Behind the elbow of a wheelchair user, a flat aluminium plate stops the forearm from sliding out of its cradle. The plate's free flat face is 47 mm wide and 17 mm high. This cushion goes on that face and is the only thing the skin touches there.

At full tilt the elbow leans on it with 40 N, for the few seconds of a drink; the rest of the time it is barely loaded. It gets damp with sweat and food, and is washed between users and whenever it is soiled, so a carer must be able to take it off and put it back by hand. The loan service replaces it when worn. 200 a year, plus spares.

It needs to be soft, let air through and survive washing. Knitted spacer fabric does all three, and dries faster than foam.

The pad is a plain rectangle, 47 × 17 mm, the size of the plate's face, so in front only the plate's corners are left bare. It is 5 mm thick. The corners are rounded at 5 mm, which lets the edge binding run round them without a fold. It is cut flat, and the edge is bound as the pad is sewn to its hook-and-loop tape, so it peels off for the wash.

Over about 780 mm², 40 N makes 51 kPa. That is high for skin and acceptable only because it lasts seconds. A user who rests for long with the wrist raised would need a larger plate and pad.

The model, in FreeCAD:

```python
"""Elbow pad."""

import FreeCAD as App
import Part
from FreeCAD import Vector

PLATE = 3.04  # stock sheet
TROUGH_BEND = 36
TROUGH_FLAT = 8
TROUGH_R = TROUGH_BEND + PLATE
TROUGH_SIDE = TROUGH_FLAT + TROUGH_R
STAY_LOW = [(40, 33), (52, 27), (67, 20), (89, 17.5), (103, 22), (116, 33.5), (121.5, 40), (126, 43)]
STAY_HIGH = 60
STAY_BEND = 10
STAY_REACH = 10
ELBOW_PAD_T = 5
ELBOW_PAD = (STAY_REACH + TROUGH_SIDE - STAY_BEND, STAY_HIGH - STAY_LOW[-1][1])


def elbow_pad():
    length, width = ELBOW_PAD
    pad = Part.makeBox(length, width, ELBOW_PAD_T, Vector(-length / 2, -width / 2, 0))
    corners = [e for e in pad.Edges if abs(e.CenterOfMass.z - ELBOW_PAD_T / 2) < 1e-6]
    return pad.makeFillet(5, corners)


result = elbow_pad()
Part.show(result)
```
